Two of these run beside the patient's lower leg in a motion machine, from the knee hinge to a cast block. Positions are from the knee axis.

- Knee end: a 20.1 mm socket, with the part's end at 27 mm. A 4 mm rivet comes from below at 42 mm.
- Block: a 20.1 mm bore from 239 mm to its seat at 288 mm. A 4 mm pin is pressed in from below at 245 mm.
- A stainless pivot lug is welded underneath at 106 mm.
- Two strap clips snap on from above at 96 and 210 mm. Each has a 4 mm peg, 1.5 mm deep, against turning.
- A 16 mm tube slides inside, from the block to as near as 70 mm.
- Bending: 24 N m where the part enters the block.
- Close to the patient's skin, and wiped with disinfectant. 4,000 a year.

Everything here grips a 20 mm round or slides in one, so the rail is plain tube, 261 mm long. Stainless 304 takes the lug's weld and a polish, and needs no coating that clips would scratch.

A wall of 1.8 mm leaves a 16.4 mm bore, 0.4 mm wider than the slide. It is also thicker than the pegs are deep, so they never touch the slide. At the block, 24 N m on 430 mm³ gives 56 MPa, low for this steel.

All holes pass through one wall only, which keeps the opposite side whole. Below are 4.1 mm for the rivet and 4 mm for the pressed pin, which reaches through to the slide. Above are two of 4.2 mm for the clips' pegs. The tube is sawn and drilled first. The lug is welded on next, and polishing follows.

CAD program (build123d, mm):

```python
"""Calf rail."""

from build123d import *

Z = Vector(0, 0, 1)
RIVET_HOLE = 4.1
RAIL_D = 20
RAIL_WALL = 1.8
BLOCK_AT = 256
STOP_D = 4
RAIL_START = 27
RIVET_AT = 42
BLOCK_SEAT = 32
BLOCK_PIN = -11
PEG_D = 4
CALF_CLIPS = (96, 210)


def rod(diameter, start, way, length):
    return Solid.make_cylinder(diameter / 2, length, Plane(start, z_dir=way))


def straight_tube(start, end, diameter=RAIL_D, wall=RAIL_WALL):
    with BuildPart() as tube:
        with BuildSketch(Plane.YZ.offset(start)):
            Circle(diameter / 2)
            Circle(diameter / 2 - wall, mode=Mode.SUBTRACT)
        extrude(amount=end - start)
    return tube.part


CALF_HOLES = [(RIVET_AT, RIVET_HOLE, -1), (BLOCK_AT + BLOCK_PIN, STOP_D, -1), *[(x, PEG_D + 0.2, 1) for x in CALF_CLIPS]]
CALF_RAIL = (RAIL_START, BLOCK_AT + BLOCK_SEAT)
ends = CALF_RAIL
holes = CALF_HOLES

with BuildPart() as tube:
    add(straight_tube(*ends))
    add([rod(diameter, (x, 0, 0), Z * way, RAIL_D) for x, diameter, way in holes], mode=Mode.SUBTRACT)

result = tube.part
```
